The camera of a drone pitches inside this fork, and the fork itself rolls. Roll is the y axis, at x = z = 0. Pitch runs parallel to x, at y -12.

Behind, the roll motor's turning face is at y 57. On the right, the pitch motor's fixed face is at x 55. Each has three M2.5 threads, 4 deep, on a 16 mm circle and a hollow shaft; a 2.5 mm lead joins the two. On the left a 12 mm axle, bonded in the fork, enters the camera's bearing.

The camera is 108 wide over its pivots and sweeps 56 mm behind the pitch axis. It weighs about 0.4 kg and sees up to 3.8 g, at full thrust without a payload.

Stops: a 3 mm pin, 15 mm behind the pitch axis, enters a track in the camera's left pivot. Two more point backward at x ±21, z -7.7, and stop the roll at 85° each way, against the flanks of the 16 mm wide yaw arm that carries the roll motor. To pass under the screw heads in that arm, the fork and the 3 mm caps on its cheeks must stay within 66 mm of the roll axis. 100 a year.

A fork held on both sides keeps the camera's pitch axis square to the roll axis, which a single cheek would do less well. The motor faces and the axle's hole must line up, so the fork is milled from one piece of 6061-T6.

The cheeks' inner faces are at x ±55, 1 mm clear of the camera's pivots on each side. The back wall's inner face is at y 52, about 8 mm behind the sweeping camera. Slanted corners join them.

The load is only 0.4 × 9.81 × 3.8 = 15 N, so screws and lead set the 5 mm walls. An M2.5 by 8 screw keeps 3 mm of thread in the motor. A groove 3 deep for the lead still leaves 2 mm of metal.

Seats are 35 across at the roll motor and 38 at the pivots, on a fork 22 wide. The axle's hole is 12.1, with room for adhesive. Three 3 mm holes take the stop pins as a press fit.

The model, in CadQuery:

```python
"""Yoke."""

import math
import cadquery as cq

PITCH_Y = -12
CLEAR = {2.5: 2.9, 3: 3.4, 4: 4.5, 5: 5.5, 6: 6.6}
GLUE_GAP = 0.1
CAN_D = 35
CAN_CIRCLE = 16
ARM_T = 5
ROLL_Y = 57
YOKE_X = 55
YOKE_D = 38
NECK_W, YOKE_W, LINK_WAY, LINK_R = 16, 22, 8, 7
ROLL_RANGE = 85
STOP_PIN = (3, 26)
ROLL_PIN_X = 21
PITCH_PIN_R = 15
IDLER_BORE = 12


def polar(r, count, start=0):
    return [(r * math.cos(a), r * math.sin(a)) for a in (math.radians(start + 360 * k / count) for k in range(count))]


MILL_R = 3.3

GROOVE, GROOVE_DEPTH = 3.6, 3  # for the leads, on the inner faces
YOKE_INSIDE = [(0, ROLL_Y - ARM_T), (YOKE_X - 14, ROLL_Y - ARM_T), (YOKE_X, ROLL_Y - 19), (YOKE_X, PITCH_Y)]
YOKE_OUTSIDE = [(YOKE_X + ARM_T, PITCH_Y), (YOKE_X + ARM_T, ROLL_Y - 17), (YOKE_X - 12, ROLL_Y), (0, ROLL_Y)]
ROLL_PIN_Z = (ROLL_PIN_X * math.cos(math.radians(ROLL_RANGE)) - (NECK_W + STOP_PIN[0]) / 2) / math.sin(math.radians(ROLL_RANGE))  # the pins meet the yaw arm's flanks


def groove():
    """A rounded plate that fills the right of the opening and bites into the walls."""
    r = LINK_R + GROOVE_DEPTH
    bend = GROOVE_DEPTH * math.tan(math.radians(22.5))
    (x0, y0), (x1, y1), (x2, y2), (x3, y3) = YOKE_INSIDE
    left, low = x0 + LINK_WAY / 2 - r, y3 + LINK_WAY / 2 - r
    points = [
        (left, low),
        (x3 + GROOVE_DEPTH, low),
        (x2 + GROOVE_DEPTH, y2 + bend),
        (x1 + bend, y1 + GROOVE_DEPTH),
        (left, y0 + GROOVE_DEPTH),
    ]
    return cq.Workplane("XY").polyline(points).close().extrude(GROOVE / 2, both=True).edges("|Z").fillet(r)


def link_eye(d, width, turns, plane):
    """A round seat that runs out into the link's necks."""
    eye = cq.Workplane("XY").circle(d / 2).extrude(ARM_T)
    for turn in turns:
        neck = cq.Workplane("XY").box(d / 2 + 3, width, ARM_T, centered=(False, True, False))
        eye = eye.union(neck.rotate((0, 0, 0), (0, 0, 1), turn))
    eye = (
        eye.edges("|Z")
        .filter(lambda e: abs(math.hypot(e.Center().x, e.Center().y) - d / 2) < 0.01 and abs(abs(e.Center().y) - width / 2) < 0.01)
        .fillet(MILL_R)
    )
    return cq.Workplane(obj=eye.val().moved(cq.Location(plane)))


right = YOKE_OUTSIDE[-2::-1] + YOKE_INSIDE[:0:-1]
outline = right + [(-x, y) for x, y in right[::-1]]

roll_wall = cq.Plane.named("XZ", (0, ROLL_Y, 0))
pitch_wall = cq.Plane.named("YZ", (YOKE_X, PITCH_Y, 0))
idler_wall = cq.Plane.named("YZ", (-YOKE_X - ARM_T, PITCH_Y, 0))

yoke = (
    cq.Workplane("XY")
    .polyline(outline)
    .close()
    .extrude(YOKE_W / 2, both=True)
    .edges("|Z and (not <Y)")
    .fillet(LINK_R)
    .union(link_eye(CAN_D, YOKE_W, [0, 180], roll_wall))
    .union(link_eye(YOKE_D, YOKE_W, [0], pitch_wall))
    .union(link_eye(YOKE_D, YOKE_W, [0], idler_wall))
    .cut(groove())
)

# Screw holes and the cable way in the walls that lie on a motor
for wall, start in ((roll_wall, 270), (pitch_wall, 180)):
    yoke = (
        yoke.copyWorkplane(cq.Workplane(wall))
        .pushPoints(polar(CAN_CIRCLE / 2, 3, start))
        .circle(CLEAR[2.5] / 2)
        .cutBlind(ARM_T)
        .copyWorkplane(cq.Workplane(wall))
        .circle(LINK_WAY / 2)
        .cutBlind(ARM_T)
    )

# Idler axle and stop pins
yoke = (
    yoke.copyWorkplane(cq.Workplane(idler_wall))
    .circle((IDLER_BORE + GLUE_GAP) / 2)
    .cutBlind(ARM_T)
    .copyWorkplane(cq.Workplane(idler_wall))
    .pushPoints([(PITCH_PIN_R, 0)])
    .circle(STOP_PIN[0] / 2)
    .cutBlind(ARM_T)
    .copyWorkplane(cq.Workplane(roll_wall))
    .pushPoints([(s * ROLL_PIN_X, ROLL_PIN_Z) for s in (-1, 1)])
    .circle(STOP_PIN[0] / 2)
    .cutBlind(ARM_T)
)

result = yoke
```
